- Double-acting piston in a 100 mm honed bore, 1.0 MPa, up to 0.7 m/s.
- Chamber 186 mm long between its end faces. Stroke 150, with 1 mm left at each end before a bumper touches.
- Rod: 30 mm with a shoulder, then a 21.96 step, 20 long, with an O-ring in it, then M20 x 1.5. A 37 mm washer and a nut clamp the piston.
- Bought rings to carry: seal 100 x 88 x 4, split wear ring 100 x 8 x 1.55, split magnet ring 99 x 90 x 5.
- Urethane bumper rings, 72 outside, 48 bore, 5 thick, one on each face, held without glue.
- Thrust on the shoulder 7,850 N.
- Yearly need: 300.

The chamber leaves 186 - 150 - 2 = 34 mm over the bumpers. A 30 mm piston with each 5 mm bumper sunk 3 mm fits that exactly.

It is turned from 6061-T6, with outside, grooves, bore and rod seat in one chucking so that they share an axis. The outside is 99.4 mm, smaller than the fitted wear ring at 99.9, so the ring runs on the bore and the aluminium does not. The seal's groove is 88 mm at the root and 4.5 wide.

Each bumper seat is 72 mm wide with a rim of 70.6 at the mouth. The urethane snaps in behind the rim and needs no glue.

The 22 mm bore is 24 mm long, longer than the rod's step, so the nut clamps the piston firmly. The rod's shoulder bears on about 286 mm², which makes 27 MPa at full thrust.

The model, in CadQuery:

```python
"""Piston. z = 0 is the front face."""

import cadquery as cq

BORE = 100
EDGE = 0.5  # chamfer of the outer edges, and lead-in of the bumper seats and the bore
PISTON_D = 99.4
PISTON_L = 30
PISTON_BORE = 22
BUMPER_D = 72
BUMPER_SEAT = 3
BARB_D, BARB_T = 70.6, 1  # the rim of the seat bites into the bumper
MAGNET_GROOVE = (3, 5, 90)  # from the front face, width, root diameter
SEAL_GROOVE = (11, 4.5, 88)
WEAR_GROOVE = (19, 8, 96.8)

piston = (
    cq.Workplane("XY")
    .circle(PISTON_D / 2)
    .extrude(PISTON_L)
    .faces("<Z")
    .workplane()
    .hole(BARB_D, BUMPER_SEAT)
    .faces(">Z")
    .workplane()
    .hole(BARB_D, BUMPER_SEAT)
    .faces("<Z or >Z")
    .edges()
    .chamfer(EDGE)
    .faces(">Z")
    .workplane()
    .hole(PISTON_BORE)
    .edges("%CIRCLE")
    .edges(cq.selectors.RadiusNthSelector(0))
    .edges("<Z")
    .chamfer(EDGE)
)

for start in (BARB_T, PISTON_L - BUMPER_SEAT):
    bumper = cq.Workplane("XY", origin=(0, 0, start)).circle(BUMPER_D / 2).extrude(BUMPER_SEAT - BARB_T)
    piston = piston.cut(bumper)

for start, width, root in (MAGNET_GROOVE, SEAL_GROOVE, WEAR_GROOVE):
    groove = cq.Workplane("XY", origin=(0, 0, start)).circle(BORE / 2).circle(root / 2).extrude(width)
    piston = piston.cut(groove)

result = piston
```
